A robot's turret turns ±185° on a hollow, oil-filled gear unit, and this part leads six cables and an air hose down through the middle and keeps the oil off them. Measured downward from a shoulder in the turret's roof, it is held in a 62 mm H7 bore that runs 24 mm upward, below which lies a recess 72 mm wide and 2 deep; it passes a gear shaft of 64 mm bore and then a throat of 62 mm at 160 to 166, and a fixed 60 mm shaft seal runs on it at 166 to 174. A plastic liner, 50.1 mm outside, is pushed in from below until its collar meets the lower end at 184, and it must stay put when warmth has relaxed its press fit, by a 51 mm bead that lies 12 to 17 above that end; we need 300 a year.

The seal settles the outside: 60 mm, in steel, which leaves 1 mm a side in the 62 mm throat. I turn the sleeve from S355 tube, grind the seal's track without feed to Ra 0.2 to 0.8, so that no spiral leads oil past the lip, and blacken it. A 50 mm bore takes the liner with 0.1 of interference and leaves a 5 mm wall. The lower end has to pass through the seal's lip. A 1 mm outer chamfer would start at 58 mm, where the lip wants about 56, so it could fold or cut the lip. I make that chamfer 5.5 mm long at 20° to the axis, which starts it at 56. It ends 4.5 mm below the seal, and the end face keeps a flat 1.5 mm wide for the liner's collar.

At the top, a 62.08 mm spigot is pressed into the turret's bore. Below it a 69 mm collar, 4 thick, comes up against the shoulder, so the press fit has a definite end and the seal always finds its place.

A press fit alone won't hold a warm plastic liner. I cut an internal groove 51.3 mm in diameter and 5.6 wide for the bead, which leaves 0.3 at each end of it. The wall there is still 4.35 mm. The lower mouth has a 1.5 mm chamfer to close the bead as it enters, and the upper end stands 28 above the shoulder, just clear of the roof.

The model, in CadQuery:

```python
"""Cable sleeve, upright: the turret's shoulder is at z = 380, and the lower end at z = 196."""

import cadquery as cq

TUBE_PRESS = 0.08

GEAR_ROOM_Z = 378
SLEEVE_Z, SLEEVE_TOP = GEAR_ROOM_Z + 2, 404
SLEEVE_SEAT_D = 62
SLEEVE_D, SLEEVE_BORE, SLEEVE_FOOT = 60, 50, 196
LIP_LEAD_D, LIP_LEAD_L = 56, 5.5  # the lower end's outer chamfer, 20 degrees to the axis, opens the seal's lip
BEAD_D = 51
BEAD_Z = SLEEVE_FOOT + 12
BEAD_L = 5
BEAD_PLAY = 0.3

SLEEVE_END = SLEEVE_TOP + 4
SHOULDER_D, SHOULDER_L = 69, 4
PRESS_D = SLEEVE_SEAT_D + TUBE_PRESS
OUTER_LEAD, BORE_LEAD = 1, 1.5

# (radius, z): up the outside, then down the bore
SLEEVE = [
    (LIP_LEAD_D / 2, SLEEVE_FOOT),
    (SLEEVE_D / 2, SLEEVE_FOOT + LIP_LEAD_L),
    (SLEEVE_D / 2, SLEEVE_Z - SHOULDER_L),
    (SHOULDER_D / 2, SLEEVE_Z - SHOULDER_L),
    (SHOULDER_D / 2, SLEEVE_Z),
    (PRESS_D / 2, SLEEVE_Z),
    (PRESS_D / 2, SLEEVE_END - OUTER_LEAD),
    (PRESS_D / 2 - OUTER_LEAD, SLEEVE_END),
    (SLEEVE_BORE / 2 + BORE_LEAD, SLEEVE_END),
    (SLEEVE_BORE / 2, SLEEVE_END - BORE_LEAD),
    (SLEEVE_BORE / 2, SLEEVE_FOOT + BORE_LEAD),
    (SLEEVE_BORE / 2 + BORE_LEAD, SLEEVE_FOOT),
]

sleeve = cq.Workplane("XZ").polyline(SLEEVE).close().revolve(360, (0, 0), (0, 1))

bead_groove = (
    cq.Workplane("XY", origin=(0, 0, BEAD_Z - BEAD_PLAY))
    .circle((BEAD_D + BEAD_PLAY) / 2)
    .extrude(BEAD_L + 2 * BEAD_PLAY)
)

result = sleeve.cut(bead_groove)
```
